- Sets a dial scale's full-load reading: it holds the top of the link that pulls the rack lever, and moves along that lever.
- Datum: the lever's pivot axis and centre plane; sizes forward.
- Lever arm: inner face 10.6 mm right of centre. It has slots 2.2 mm wide, centred 16 and 26 mm forward at pivot height, with 2 mm of travel each way. A screwdriver reaches them from the right only.
- Lever web: overhead from 8 to 24 mm forward, 4.4 mm above the axis.
- Link stud: M2 thread, 44 mm forward at pivot height, pointing sideways. Its collar seats on a face 1.8 mm right of centre and looks left.
- Load: 7 N up or down at the stud for an instant, estimated.
- Set once, then must not creep.
- 20,000 a year.

The arm's face and the stud's seat are nearly 9 mm apart sideways, so the slider is a strip with two right-angle bends. It lies along the arm from 12 to 33 mm forward, crosses over, and runs on to 47.5 mm on the stud's plane. Standing on edge and 7 mm high, the 0.91 mm steel is stiff against the link's pull, and it clears the web above by 0.9 mm.

Moving it 1 mm changes the 44 mm arm by 2.3%, or 4.5 g on a 200 g scale.

Only the right side is open to a screwdriver, so the threads belong in the slider. Two M2 collars, pushed out 0.8 mm, give 1.7 mm of thread with no nuts to hold. Two screws 10 mm apart also stop it from turning. A progressive die forms the piece and taps the collars; zinc plating follows.

The part in CadQuery (millimetres):

```python
"""Span slider. It holds the link's top on the centre plane; shifted by 1 mm, it changes the reading at 200 g by 4.5 g.
Its screws are reached straight from the right, with the scale's side cover off."""

import cadquery as cq

M2 = 2
M2_CLEAR = 2.2
END_PLAY = 0.15
LEVER_T = 0.91
LEVER_H = 7
FORK_W = 23
LINK_ARM = 44
LINK_T = 0.91
STUD_COLLAR = (4, 1.2)
LINK_SEAT = LINK_T / 2 + END_PLAY  # the link stands on the centre plane
SLIDER_T = 0.91
SLIDER_FROM = 12
SLIDER_KNEE = 33
SLIDER_COLLAR_H = 0.8
SPAN_SCREWS = (16, 26)

SLIDER_COLLARS = [(-y, 0) for y in SPAN_SCREWS]

t = SLIDER_T
arm, seat = FORK_W / 2 - LEVER_T - t / 2, LINK_SEAT + STUD_COLLAR[1] + t / 2
end = -LINK_ARM - LEVER_H / 2
inside = [(arm - t / 2, -SLIDER_KNEE + t / 2), (seat + t / 2, -SLIDER_KNEE - t / 2)]
outside = [(arm + t / 2, -SLIDER_KNEE - t / 2), (seat - t / 2, -SLIDER_KNEE + t / 2)]

slider = (
    cq.Workplane("XY", origin=(0, 0, -LEVER_H / 2))
    .polyline([
        (arm + t / 2, -SLIDER_FROM),
        outside[0],
        inside[1],
        (seat + t / 2, end),
        (seat - t / 2, end),
        outside[1],
        inside[0],
        (arm - t / 2, -SLIDER_FROM),
    ])
    .close()
    .extrude(LEVER_H)
)
for x, y in inside:
    slider = slider.edges("|Z").edges(cq.selectors.NearestToPointSelector((x, y, 0))).fillet(t)
for x, y in outside:
    slider = slider.edges("|Z").edges(cq.selectors.NearestToPointSelector((x, y, 0))).fillet(2 * t)
slider = slider.edges("|X and (>Y or <Y)").fillet(1.5)

collar_plane = cq.Workplane("YZ", origin=(arm - t / 2, 0, 0))
collars = collar_plane.pushPoints(SLIDER_COLLARS).circle((M2 + t) / 2).extrude(-SLIDER_COLLAR_H)
threads = collar_plane.pushPoints(SLIDER_COLLARS).circle(M2 / 2).extrude(2 * t, both=True)
link_hole = cq.Workplane("YZ", origin=(seat, -LINK_ARM, 0)).circle(M2_CLEAR / 2).extrude(t, both=True)

result = slider.union(collars).cut(threads).cut(link_hole)
```
